The pelvis of a folding robot toy joins two legs to a turning torso. It comes in halves that meet on the middle plane, d = 0; this is the left. Positions are (x, z) in the folded toy, x rearward, z up.

- Right half: screws 2.6 x 8 at (124.5, 27) and (125, 53.5), driven from the right, their heads seated 2.7 mm from the joint face. Round each, a recess 5.8 wide and 1.2 deep in that face.
- Hip (115.7, 40.3): an acetal square, 8 wide at its root, 3 long and tapering 1° a side, enters from d 8.2. One M4 bolt clamps both hips.
- Thigh: end radius 12, inner face d 8.5. Its stop lug, radii 8.2–12.6, 44° wide, reaches d 5.7 and swings from 135° to 225° (rear 0°, up 90°).
- Waist: axis along x at z 37. The torso's wall, x 138.3–141.3, has a 14.3 mm bore, split at z 37, where the torso's two halves close round the journal; an O-ring 14 x 2 goes behind it, in 1.5 mm.
- Free radius behind that wall: 11 mm.
- Pull on the torso: 90 N.
- 50,000 yearly.

The bolt squeezes everything between the two hips, so a hollow shell would give way and the joint would loosen. The hip's hub is therefore solid round its bolt hole, right to the joint face. The rest is ABS with 1.6 mm walls, moulded in halves that draw sideways.

The 8 mm socket is drafted, and 3.4 mm deep for a 3 mm square, so the square wedges on its sides before it meets the floor. An arc-shaped slot beside it takes the thigh's lug. Its ends are the hip's stops, and a pad backs them.

Half of the waist's 14 mm journal stands on a 3 mm plate with two ribs. A collar of 19 mm bears on the front of the torso's wall. Behind the wall, a flange of the same size squeezes the O-ring and takes the pull. The journal is hollow, with a 3 mm wall, to avoid sinks.

Two screw bosses end in tips that locate the other half.

CAD program (CadQuery, mm):

```python
"""Pelvis left."""

import math
import cadquery as cq

THIN = 1.6  # the pelvis's walls
RIB = 1.2
DRAFT = 1.0
FINE_DRAFT = 0.7  # deep polished shells, ribs and bosses
GAP = 0.3  # between shells that move
PILOT_D = 2.15
BOSS_D = 5.6
NEST = 1.2
LEAD_IN = 0.3
GATE_ROOM = 0.4  # for the stub of a gate
BOLT_HOLE = 4.3
WAIST_RING = 14
RING_GAP = 1.5
THRUST_GAP = 0.05
KNEE = (62, 94)
THIGH_L, THIGH_SLOPE, HIP_SWING = 76, 45, 90
HIP = (KNEE[0] + THIGH_L * math.cos(math.radians(THIGH_SLOPE)), KNEE[1] - THIGH_L * math.sin(math.radians(THIGH_SLOPE)))
SPINE_Z = 37  # the torso's joint face, with the waist's axis
LEG_JOURNAL_D = 14
LEG_SQUARE = 8
LEG_SQUARE_L = 3
THIGH_R = 12
THIGH_HALF = 9.75
THIGH_D = 18.25
HIP_STOP_RS, HIP_STOP_ANGLE, HIP_STOP_H, HIP_HUB_D = (8.2, 12.6), 22, 2.8, 13  # a lug toward the knee, which reaches that angle to both sides
HIP_FACE = THIGH_D - THIGH_HALF - GAP
SOCKET_FLOOR = HIP_FACE - LEG_SQUARE_L - GATE_ROOM
PELVIS = [(101, 32, 3), (108, 25, 3), (120, 20.5, 3), (134, 20.5), (134, 60), (124, 60, 2), (119.6, 55.6, 2), (108, 55, 3), (101, 48, 3)]
BELT_X0, BELT_X1, BELT_D = 129.5, 138, 28.3
BELT = [(BELT_X0, 18.5, 1.5), (BELT_X1, 18.5, 1), (BELT_X1, 60, 1), (BELT_X0, 60, 1.5)]
PELVIS_SCREWS = [(124.5, 27), (125, 53.5)]
WAIST_R = WAIST_RING / 2
WAIST_FLANGE_R = 9.5
WAIST_FLANGE_W = 2.4
WAIST_WALL = 3
TORSO_X0 = BELT_X1 + GAP


def polar(r, angle):
    return r * math.cos(math.radians(angle)), r * math.sin(math.radians(angle))


def spread(length, taper):
    """How far a face with that draft moves over the length."""
    return length * math.tan(math.radians(taper))


def inset(points, by):
    """The counterclockwise outline drawn in by one distance."""
    corners = [cq.Vector(*p[:2]) for p in points]
    edges = [(b - a).normalized() for a, b in zip(corners, corners[1:] + corners[:1])]
    inward = [cq.Vector(-e.y, e.x) for e in edges]
    drawn = []
    for k, point in enumerate(points):
        n0, n1 = inward[k - 1], inward[k]
        turn = n0.cross(n1).z
        radius = point[2] if len(point) > 2 else 0
        radius = radius and radius - math.copysign(by, turn)
        drawn.append((point[0] + by * (n1.y - n0.y) / turn, point[1] + by * (n0.x - n1.x) / turn, radius if radius > 0.3 else 0))
    return drawn


def outline(points):
    """The closed outline, with its corners rounded, on the joint face."""
    corners = [cq.Vector(*p[:2]) for p in points]
    path = cq.Workplane("XZ")
    for k, (corner, point) in enumerate(zip(corners, points)):
        radius = point[2]
        back = (corners[k - 1] - corner).normalized()
        on = (corners[(k + 1) % len(corners)] - corner).normalized()
        half = back.getAngle(on) / 2
        leg = radius / math.tan(half)
        start, end = corner + back * leg, corner + on * leg
        path = path.lineTo(start.x, start.y) if k else path.moveTo(start.x, start.y)
        if radius:
            crown = corner + (back + on).normalized() * (radius / math.sin(half) - radius)
            path = path.threePointArc((crown.x, crown.y), (end.x, end.y))
    return path.close()


def turned(centre, profile):
    """A round from its (radius, depth) profile."""
    return (
        cq.Workplane("XY", origin=(centre[0], 0, centre[1]))
        .polyline([(r, -d) for r, d in profile])
        .close()
        .revolve(360, (0, 0, 0), (0, 1, 0))
    )


def sector(radii, first, last, start, end):
    """The part of a ring about the hip between two angles."""
    inner, outer = radii
    draw = spread(abs(end - start), DRAFT)
    ring = turned(HIP, [(inner, start), (outer, start), (outer - draw, end), (inner + draw, end)])
    reach = 4 * outer
    wedge = (
        cq.Workplane("XZ", origin=(HIP[0], -start, HIP[1]))
        .polyline([(0, 0), polar(reach, first), polar(reach, (first + last) / 2), polar(reach, last)])
        .close()
        .extrude(end - start, taper=DRAFT)
    )
    return ring.intersect(wedge)


def rib(x0, x1, z0, z1, taper):
    """A rib of that size at the joint face, which widens with the depth."""
    more = 2 * spread(BELT_D, taper)
    return (
        cq.Workplane("XZ", origin=((x0 + x1) / 2, -BELT_D, (z0 + z1) / 2))
        .rect(x1 - x0 + more, z1 - z0 + more)
        .extrude(-BELT_D, taper=taper)
    )


HIP_SLOT = (180 - THIGH_SLOPE - HIP_STOP_ANGLE - 1, 180 - THIGH_SLOPE + HIP_SWING + HIP_STOP_ANGLE + 1)  # the thigh's stop lug runs between these angles
WAIST_FLANGE_X = TORSO_X0 + WAIST_WALL + RING_GAP


def pelvis_body(depth=0.0):
    body = outline(inset(PELVIS, depth)).extrude(HIP_FACE - depth, taper=DRAFT)
    return body.union(outline(inset(BELT, depth)).extrude(BELT_D - depth, taper=DRAFT))


skin = pelvis_body()
# the waist's thrust collar, journal and flange
for r, x0, x1 in (
    (WAIST_FLANGE_R, BELT_X1 - 1, TORSO_X0 - THRUST_GAP),
    (WAIST_R, BELT_X1 - 1, WAIST_FLANGE_X + 1),
    (WAIST_FLANGE_R, WAIST_FLANGE_X, WAIST_FLANGE_X + WAIST_FLANGE_W),
):
    slab = cq.Workplane("XZ", origin=((x0 + x1) / 2, 0, SPINE_Z)).rect(x1 - x0, 60).extrude(20, taper=FINE_DRAFT)
    disc = cq.Workplane("YZ", origin=(x0 - 1, 0, SPINE_Z)).circle(r).extrude(x1 - x0 + 2)
    skin = skin.union(disc.intersect(slab))
skin = skin.cut(sector((HIP_STOP_RS[0] - GAP, HIP_STOP_RS[1] + GAP), *HIP_SLOT, HIP_FACE, HIP_FACE - HIP_STOP_H))

room = pelvis_body(THIN)
# a thick plate and two ribs carry the waist's journal
room = room.cut(rib(BELT_X1 - WAIST_WALL, BELT_X1, 10, 70, DRAFT))
for z in (SPINE_Z - WAIST_R + 1, SPINE_Z + WAIST_R - 1):
    room = room.cut(rib(BELT_X0 + 0.5, BELT_X1, z - RIB / 2, z + RIB / 2, 0.6))
# the hip's hub reaches the joint face, so that its bolt clamps solid plastic; a pad backs the stop's slot
hub_r, seat_r = HIP_HUB_D / 2, (LEG_JOURNAL_D + 1.5) / 2
room = room.cut(
    turned(
        HIP,
        [
            (0, 0),
            (hub_r, 0),
            (hub_r + spread(SOCKET_FLOOR, DRAFT), SOCKET_FLOOR),
            (seat_r, SOCKET_FLOOR),
            (seat_r + spread(HIP_FACE - SOCKET_FLOOR, 5), HIP_FACE),
            (0, HIP_FACE),
        ],
    )
)
room = room.cut(sector((HIP_HUB_D / 2 - 1, THIGH_R + 6), HIP_SLOT[0] - 14, HIP_SLOT[1] + 14, HIP_FACE, HIP_FACE - HIP_STOP_H - THIN))

half = skin.cut(room)
half = half.cut(
    cq.Workplane("YZ", origin=(BELT_X1 - WAIST_WALL - 1, 0, SPINE_Z))
    .circle(WAIST_R - WAIST_WALL)
    .extrude(WAIST_WALL + 11)
)

# the socket that holds the hip's acetal square, and the hole of its bolt; the floor clears the stub of the square's gate
half = half.cut(
    cq.Workplane("XZ", origin=(HIP[0], -HIP_FACE, HIP[1]))
    .rect(LEG_SQUARE, LEG_SQUARE)
    .extrude(SOCKET_FLOOR - HIP_FACE, taper=DRAFT)
)
half = half.cut(
    turned(HIP, [(0, 0), (BOLT_HOLE / 2 + spread(SOCKET_FLOOR, 0.5), 0), (BOLT_HOLE / 2, SOCKET_FLOOR), (0, SOCKET_FLOOR)])
)

# bosses from a wall to the joint face; their tips nest in the tubes of the other half
boss_root = HIP_FACE - THIN + 0.3
pilot_end = boss_root - 0.3
boss_profile = [
    (0, -NEST),
    (BOSS_D / 2 - LEAD_IN, -NEST),
    (BOSS_D / 2, LEAD_IN - NEST),
    (BOSS_D / 2, 0),
    (BOSS_D / 2 + spread(boss_root, FINE_DRAFT), boss_root),
    (0, boss_root),
]
pilot_profile = [
    (0, -NEST),
    (PILOT_D / 2, -NEST),
    (PILOT_D / 2 - spread(pilot_end + NEST, FINE_DRAFT), pilot_end),
    (0, pilot_end),
]
for screw in PELVIS_SCREWS:
    half = half.union(turned(screw, boss_profile)).cut(turned(screw, pilot_profile))

result = half
```
